We need the cross-piece at the tail of a robot mower, 1,500 a year, exposed to rain and wash water. Datum: centreline (x), drive axle (y forward), ground (z). Its rear face lies at y −250.

- It ties two side plates, outer faces x ±220, by M6 bolts at y −222 and −194, z 216.
- On its rear face sit M6 bumper spacers at x ±205, z 216 and x ±54, z 144.
- Two sensors have M5 screws at x ±110 and ±140, z 216.
- A charging block has 4.8 mm screws at x 0, z 136 and 168; its cables pass a 14 mm grommet at z 152.

A stuck mower is pulled backwards by a hook at x 0, y −271, about z 114, with 230 N. That point has to reach out through a bumper window, x ±40, z 109 to 182.

One bent sheet can do all of this: 4 mm S355, laser cut, its edges brushed, bent and powder coated.

- Two legs fold forward against the side plates and end at y −182, past both bolts.
- The bar is 40 mm high at its ends. An apron deepens it toward the middle, where the lower spacers, the charging block and the pull come in.
- The towing eye is the apron's lower end folded back. It is 68 mm wide at the bend, so it passes the 80 mm window, and has a 12 mm hole.

Taken as a beam on two supports, the pull gives 230 x 0.44 / 4 = 25.3 N m in the middle. After the three holes there, about 91 mm of height remains: 91 x 4² / 6 = 243 mm³, or 104 MPa. The low pull also twists each end with 12 N m: 66 MPa in shear. Both leave a factor of three.

The part in build123d (millimetres):

```python
"""Rear beam. x across from the centreline, y up from the ground, z forward from the beam's rear face (the brief's y -250)."""

import math
from build123d import *

EDGE_BREAK = 0.3
RECESS_BACK = ((150, -275), (302, -275), (340, -244), (420, -228))
POCKET_WINDOW = (40, 109, 182)
BIG = (4.8, 3.8, 9.5, 5.4)
SIDES = (-1, 1)
AXLE_X = 220  # the side plates' outer face
BEAM_T, BEAM_Z, BEAM_BOLTS = 4, (196, 236), 14
BUMPER_GUIDES = ((205, 216, 25), (54, 144, 16))
BEAM_Y = RECESS_BACK[0][1] + BUMPER_GUIDES[0][2]  # the rear beam's back
REAR_SENSOR = (125, 216)
TONGUE_Z = (126, 178)
TOW_Z = 112
TONGUE_SCREWS = (TONGUE_Z[0] + 10, TONGUE_Z[1] - 10)
GROMMET = (10, 14, 18)  # bore, hole, rim
BRUSH_Y = -208
SENSOR_EARS = 15


def both(half):
    """A whole outline from its right half."""
    return [*half, *((-p[0], *p[1:]) for p in reversed(half) if p[0])]


def outline(points, radii=0):
    """A flat face from its corners, with one radius for all or one for each."""
    radii = radii if isinstance(radii, (list, tuple)) else [radii] * len(points)
    spots, edges, ends = [Vector(p) for p in points], [], []
    for k, (p, r) in enumerate(zip(spots, radii)):
        a, b = (spots[k - 1] - p).normalized(), (spots[(k + 1) % len(spots)] - p).normalized()
        half = math.radians(a.get_angle(b)) / 2
        ends.append((p + a * (r / math.tan(half)), p + b * (r / math.tan(half))))
        if r:
            edges.append(Edge.make_three_point_arc(ends[-1][0], p + (a + b).normalized() * (r / math.sin(half) - r), ends[-1][1]))
    edges += [Edge.make_line(ends[k - 1][1], ends[k][0]) for k in range(len(spots))]
    face = Face(Wire(edges))
    return face if face.normal_at().Z > 0 else -face


def sharp_edges(shape, hollow=True, least=50):
    """The edges at which a shape's faces turn by more than so many degrees: those in its hollow corners, or those on its ridges."""
    sides, found = {}, ShapeList()
    for face in shape.faces():
        for edge in face.edges():
            sides.setdefault(edge, []).append(face)
    for edge, faces in sides.items():
        a, b = (face.normal_at(edge @ 0.5) for face in (faces[0], faces[-1]))
        if a.get_angle(b) > least and (a.cross(b).dot(edge % 0.5) < 0) == hollow:
            found.append(edge)
    return found


def allowance(angle, radius, t):
    """The length of flat that a bend takes."""
    return math.radians(abs(angle)) * (radius + (0.38 if radius <= t else 0.43) * t)


def folded(flat, t, base=(0, 0), bends=()):
    """A flat blank of thickness t, bent along each (from, to, angle, radius); a positive angle folds up."""
    sheet = Solid.extrude(flat.face(), (0, 0, t))
    for start, end, angle, radius in reversed(bends):
        a, b, width = Vector(start), Vector(end), allowance(angle, radius, t)
        out = Vector(0, 0, 1).cross(b - a).normalized()
        out *= math.copysign(1, out.dot(a - Vector(base)))
        up, back = Vector(0, 0, t), out * (width / 2)
        section = Face(Wire.make_polygon([a - back, b - back, b - back + up, a - back + up]))
        still, flange = sorted((sheet - Solid.extrude(section, back * 2)).solids(), key=lambda s: not s.is_inside(Vector(base) + up / 2))
        axis = Axis(a - back + Vector(0, 0, t + radius if angle > 0 else -radius), out.cross(Vector(0, 0, math.copysign(1, angle))))
        sheet = still + Solid.revolve(section, abs(angle), axis) + flange.translate(back * -2).rotate(axis, abs(angle))
    return sheet


def blank(points, radii=0, holes=()):
    """A flat outline with round holes (x, y, diameter)."""
    with BuildSketch() as flat:
        add(outline(points, radii))
        for x, y, d in holes:
            with Locations((x, y)):
                Circle(d / 2, mode=Mode.SUBTRACT)
    return flat.sketch


BEAM_BOLT_SPOTS = [(BRUSH_Y + s * BEAM_BOLTS, sum(BEAM_Z) / 2) for s in SIDES]
REAR_SENSOR_SCREWS = both([(REAR_SENSOR[0] + s * SENSOR_EARS, REAR_SENSOR[1]) for s in SIDES])


def brushed_piece(flat, t, base, bends):
    """A sheet piece too large for the tumbler: its cut edges are broken with a brush."""
    with BuildPart() as piece:
        add(folded(flat, t, base, bends))
        chamfer(sharp_edges(piece.part, False).filter_by(lambda edge: not edge.is_closed and abs(edge.length - t) > 1e-3), EDGE_BREAK)
    return piece.part


def leg(inside, radius, t):
    """For a square bend whose inner face lies at inside: where its line lies in the flat, and what to add to heights above the inner face."""
    line = inside - radius + allowance(90, radius, t) / 2
    return line, line + allowance(90, radius, t) / 2 - radius


def rear_beam_flat():
    """x across, y up; the legs fold forward and the towing eye back."""
    line, root = leg(AXLE_X, BEAM_T, BEAM_T)
    face, (low, high), half = BEAM_Y + BEAM_T, BEAM_Z, POCKET_WINDOW[0] - 6
    upper, lower = BUMPER_GUIDES
    (eye, eye_root), apron = leg(-TOW_Z - BEAM_T, BEAM_T, BEAM_T), lower[1] - 12
    corners = both([(16, -eye_root - 34), (half, -eye_root - 12), (half, apron), (lower[0] + 20, apron), (upper[0], low), (root + BRUSH_Y + 26 - face, low), (root + BRUSH_Y + 26 - face, high)])
    holes = [(s * x, y, d) for s in SIDES for x, y, d in [(*upper[:2], 6.6), (*lower[:2], 6.6), *((root + y - face, z, 6.6) for y, z in BEAM_BOLT_SPOTS)]]
    holes += [(0, -eye_root - 21, 12), *((0, z, BIG[3]) for z in TONGUE_SCREWS), (0, sum(TONGUE_Z) / 2, GROMMET[1]), *((*p, 5.5) for p in REAR_SENSOR_SCREWS)]
    bends = [((-half, -eye), (half, -eye), -90, BEAM_T), *(((s * line, low), (s * line, high), 90, BEAM_T) for s in SIDES)]
    return blank(corners, both_sizes((8, 4, 4, 20, 10, 5, 5)), holes), BEAM_T, (60, sum(BEAM_Z) / 2), bends


def both_sizes(half):
    return (*half, *half[::-1])


result = brushed_piece(*rear_beam_flat())
```
